Cover for the top of a robot's front half, 1,500 a year. Floor z=0, drive axle y=0, nose −y; mm.

- Its edge rests on the shell at z=161.5, 27 inside the body's outline (820 wide, nose R730 to y=−575, corners R120). At the nose, between x=±78, the shell is recessed to z=158.5.
- M4 posts, tops z=158: (±175,−360), (±359,−240).
- The rear deck, 208 high, starts behind a 5 mm seam at y=0.
- Wheels: Ø180, axis z=90, rising 6. Separate wheel arches close the deck's sides above them, from x=±384 outward.
- A lift housing slides up inside it; corners (±62,−374), (±211,−260), (±211,−142), (±250,−128), then straight back. Its hem rises from z=141 to 201, and no gap may open to the linkage below. The front half rocks 2° about y=−240, z=90.
- Scanner: head Ø76 at (0,−490), shoulder z=162, beam z=188.
- Two light lenses, 156 × 12, at (±226,−480), turned 19.6°; their boards hang on screws 176 apart.
- A turning plate passes at z=240; fingers must not be trapped.

Scanner and lift housing pull the shape opposite ways: low in front, high at the back. One ABS moulding with 3.5 mm walls does both.

The front lies at z=165, 23 mm under the beam, with a 3 mm recess round the scanner's shoulder. Toward the axle the deck rises in an arc of R114 about the wheels' axis and ends at z=204, 4 mm below the rear deck. Inside, it still clears a risen tyre by 14 mm.

Round the housing a collar stands up to z=206, 2 mm above the arc's end, which leaves room for the fillet at its foot. While both halves are level, the raised hem stays 5 mm inside it, and 34 mm remain for fingers under the plate. Rocking by 2° shifts the collar's top by 4.0 mm, so the collar, 5 mm from the housing when that is down and 4 mm when it is up, is set another 2 mm forward.

Rocking also lifts or drops the deck's rear end by 8.3 mm. Lifted, a collar up to z=210 would leave only 22 mm under the plate, and an arc that met the rear deck at 208 only 24, where a finger needs 25. The lower collar leaves 26 mm and the arc 28. The edge of the wheel arches beside it, at R119, would leave 23: their designer is asked to bring it down to R115, which leaves 27.

Dropped, the collar ends at z=197.6 and would bare the raised hem by 3.4 mm. The lift housing's designer is therefore asked for a soft rubber lip, 1 mm thick, bonded inside the housing's wall all round in front of the seam and hanging 4 mm below the hem. Raised, it ends at z=197, so the collar still covers it by 0.6 mm. On the collar, the lip would take the fingers' room again. While the housing is down, the wheel reducers can rise to 1.3 mm below the hem, so the lip must lean inward and fold over them.

Four cups bring the screws down to their posts. Ribs 2.2 mm thick stiffen the flat areas, and small bosses beside the light slots take the boards' screws.

CAD program (CadQuery, mm):

```python
"""Front deck."""

import math
import cadquery as cq

LENGTH, WIDTH, HEIGHT = 1150, 820, 256
END_R, CORNER_R = 730, 120  # of the bumpers' outline, inside a spin circle of 1200; an "inset" is measured inward from it
END_CENTRE = END_R - LENGTH / 2
SEAM = 5  # between the covers of the two halves
WALL = 3.5
GATE_RELIEF = (10, 0.8)  # length and depth of the pocket in a piece that lies against another's gate, for the gate's stub
SHELL_GATE_X, SHELL_GATE_INSET = 100, 32.5  # on the shell's ledge, under the deck
SHELL_TOP = 161.5
DECK_INSET = 27
DECK_TOP = SHELL_TOP + WALL
HUMP_R = 114  # of the arc over the wheels; it ends 2 below the collar's top, which leaves room for the fillet at the collar's foot
HOOD = [(62, -374, 25), (211, -260, 30), (211, -142, 14), (250, -128, 20), (250, 318, 25)]  # x, y, corner radius
HOOD_HEM = 141
HOOD_GAP = 4
HOOD_DRAFT = 1
COLLAR_TOP, COLLAR_LEAD = 206, 2  # a finger's room under the plate, even when the front half rocks and lifts it by 8.3; set forward, because rocking also shifts it
LIGHT_X, LIGHT_INSET, LIGHT_L, LIGHT_W = 226, 56, 156, 12
LIGHT_SCREW_X = 88
LIGHT_BOSS_H = 8
LASER_Y = -490
LASER_D = 76
RECESS, RECESS_DEPTH, RECESS_RAMP = [(80, -590), (76, -508), (44, -448)], 3, 9  # round the scanner; it widens, and runs out through the shell's top edge
WHEEL_D = 180
AXLE_Z = WHEEL_D / 2
HINGE_Y = -240
ARM_T = 30
ARM_X = 319.2
CHEEK_T = 15
ARM_BUSH = (30, 34, 16, 42)
END_PLAY = 0.2
ARM_FLANGE_T = (ARM_BUSH[1] - ARM_BUSH[0]) / 2
CHEEK_X = ARM_X + ARM_T + ARM_FLANGE_T + END_PLAY
BOSS_Z = 53
POST_L = 105


def both(points):
    """The points and their mirror images on the right side."""
    return [(side * x, *rest) for x, *rest in points for side in (1, -1)]


def nose_y(x, inset):
    return END_CENTRE - math.sqrt((END_R - inset) ** 2 - x**2)


def nose_angle(x, inset):
    return math.degrees(math.asin(x / (END_R - inset)))


DECK_POSTS = both([(175, -360)])
ARM_POSTS = both([(CHEEK_X + CHEEK_T / 2, HINGE_Y)])  # on the hinge brackets
THREADS = {3: (0.5, 3.4), 4: (0.7, 4.5), 5: (0.8, 5.5), 6: (1, 6.6), 8: (1.25, 9), 10: (1.5, 11)}


def at_height(points, z):
    return cq.Workplane("XY", origin=(0, 0, z)).pushPoints(points)


def level(wire, z):
    return wire.moved(cq.Location((0, 0, z)))


def symmetric(half):
    points = [(x, y) for x, y, *_ in half] + [(-x, y) for x, y, *_ in reversed(half)]
    return cq.Face.makeFromWires(cq.Wire.makePolygon(points, close=True))


def strip(a, b, width, z):
    """A round-ended strip from a to b."""
    return (
        cq.Workplane("XY", origin=((a[0] + b[0]) / 2, (a[1] + b[1]) / 2, z))
        .slot2D(math.dist(a, b) + width, width, math.degrees(math.atan2(b[1] - a[1], b[0] - a[0])))
    )


def bowed(w, l, end_r, corner_r):
    """Straight sides, bowed ends and round corners."""
    x = w / 2
    y = math.sqrt(end_r**2 - x**2) - (end_r - l / 2)
    wire = (
        cq.Workplane("XY")
        .moveTo(x, -y)
        .lineTo(x, y)
        .threePointArc((0, l / 2), (-x, y))
        .lineTo(-x, -y)
        .threePointArc((0, -l / 2), (x, -y))
        .close()
        .val()
    )
    face = cq.Face.makeFromWires(wire)
    return face.fillet2D(corner_r, face.Vertices()).outerWire()


def plan(inset):
    return bowed(WIDTH - 2 * inset, LENGTH - 2 * inset, END_R - inset, CORNER_R - inset)


def stacked(rows):
    """The solid through the body's outline at rows of inset and height."""
    return cq.Workplane(obj=cq.Solid.makeLoft([level(plan(inset), z) for inset, z in rows], True))


def behind(y):
    """All that lies behind y."""
    return cq.Workplane("XY", origin=(0, y, 0)).box(LENGTH, LENGTH, HEIGHT, centered=(True, False, False))


def nose_recess(top):
    """What the recess takes out of a face at this height."""
    face = symmetric(RECESS)
    floor = face.fillet2D(12, face.Vertices()).outerWire()
    rim = floor.offset2D(1.5 * RECESS_RAMP)[0]
    return cq.Workplane(obj=cq.Solid.makeLoft([level(floor, top - RECESS_DEPTH), level(rim, top + 0.5 * RECESS_DEPTH)]))


def hood_plan(grow):
    face = symmetric(HOOD)
    for x, y, r in both(HOOD):
        corner = min(face.Vertices(), key=lambda v: (v.Center() - cq.Vector(x, y, 0)).Length)
        face = face.fillet2D(r, [corner])
    return face.outerWire().offset2D(grow)[0]


LIGHTS = [cq.Location((x, nose_y(x, LIGHT_INSET), SHELL_TOP), (0, 0, nose_angle(x, LIGHT_INSET))) for x in (LIGHT_X, -LIGHT_X)]
LIGHT_SCREWS = [(place * cq.Location((k * LIGHT_SCREW_X, 0, 0))).toTuple()[0][:2] for place in LIGHTS for k in (1, -1)]
SHELL_GATE = cq.Location((SHELL_GATE_X, nose_y(SHELL_GATE_X, SHELL_GATE_INSET), SHELL_TOP), (0, 0, nose_angle(SHELL_GATE_X, SHELL_GATE_INSET)))
DECK_CUP, DECK_CUP_Z = 20, BOSS_Z + POST_L
DECK_RIBS = [((300, -420), (300, -110)), ((70, -420), (300, -420))]


def front_deck_solid(under):
    """All below the front deck's face, or so far under it. The deck rises over the wheels toward the rear deck, and as a collar round the lift housing."""
    hump, top, root = HUMP_R - under, DECK_TOP - under, WALL / 2 + under
    hump_foot = -math.sqrt(hump**2 - (top - AXLE_Z) ** 2)
    collar = (
        cq.Workplane("XY")
        .add(hood_plan(HOOD_GAP + 1 + WALL - under))
        .toPending()
        .extrude(COLLAR_TOP - HOOD_HEM, taper=HOOD_DRAFT)
        .translate((0, -COLLAR_LEAD, HOOD_HEM))
    )
    cup = cq.Solid.makeCone(DECK_CUP / 2 - 1 + 0.7 * under, DECK_CUP / 2 + 2 + 0.7 * under, 12)
    solid = (
        cq.Workplane("YZ", origin=(-WIDTH / 2, 0, 0))
        .moveTo(-LENGTH / 2, 130)
        .lineTo(40, 130)
        .lineTo(40, AXLE_Z + math.sqrt(hump**2 - 40**2))
        .threePointArc((0, AXLE_Z + hump), (hump_foot, top))
        .lineTo(-LENGTH / 2, top)
        .close()
        .extrude(WIDTH)
        .edges(cq.selectors.NearestToPointSelector((0, hump_foot, top)))
        .fillet(root)
        .union(collar)
        .cut(behind(40))
        .edges(cq.selectors.NearestToPointSelector((0, HOOD[0][1], top)))
        .fillet(root)  # runs on round the collar's foot
        .cut(nose_recess(top))
        .cut(at_height(DECK_POSTS + ARM_POSTS, DECK_CUP_Z + WALL - under).eachpoint(lambda place: cup.moved(place)))
    )
    cups = [solid.edges(cq.selectors.NearestToPointSelector((x, y, SHELL_TOP))).val() for x, y in DECK_POSTS + ARM_POSTS]
    return solid.newObject(cups).fillet(WALL / 2)  # the inside corner of each screw cup


deck = (
    front_deck_solid(0)
    .cut(front_deck_solid(WALL))
    .intersect(stacked([(DECK_INSET - 0.3, 140), (DECK_INSET + 0.7, HEIGHT)]))
    .cut(behind(-SEAM / 2))
)
for a, b in DECK_RIBS:
    for side in (1, -1):
        deck = deck.union(strip((side * a[0], a[1]), (side * b[0], b[1]), 2.2, SHELL_TOP + 0.5).extrude(-9, taper=1))

boss_h = LIGHT_BOSS_H + 0.5
boss = cq.Solid.makeCone(3, 3 + boss_h * math.tan(math.radians(1)), boss_h)
deck = deck.union(at_height(LIGHT_SCREWS, SHELL_TOP - LIGHT_BOSS_H).eachpoint(lambda place: boss.moved(place)))
deck = deck.cut(at_height(LIGHT_SCREWS, SHELL_TOP - LIGHT_BOSS_H).circle(2.3 / 2).extrude(LIGHT_BOSS_H + 1))

light = cq.Workplane("XY").box(LIGHT_L, LIGHT_W, WALL, centered=(True, True, False)).edges("|Z").fillet(2)
for place in LIGHTS:
    deck = deck.cut(cq.Workplane(obj=light.val().moved(place)))

gate = (
    cq.Workplane("XY")
    .placeSketch(cq.Sketch().rect(GATE_RELIEF[0], 7).vertices().fillet(2))
    .extrude(GATE_RELIEF[1], taper=10)
)
deck = deck.cut(cq.Workplane(obj=gate.val().moved(SHELL_GATE)))

deck = deck.cut(at_height([(0, LASER_Y)], DECK_TOP).circle(LASER_D / 2 + 1).extrude(-10))
deck = deck.cut(at_height(DECK_POSTS + ARM_POSTS, DECK_TOP).circle(THREADS[4][1] / 2).extrude(-10))

result = deck
```
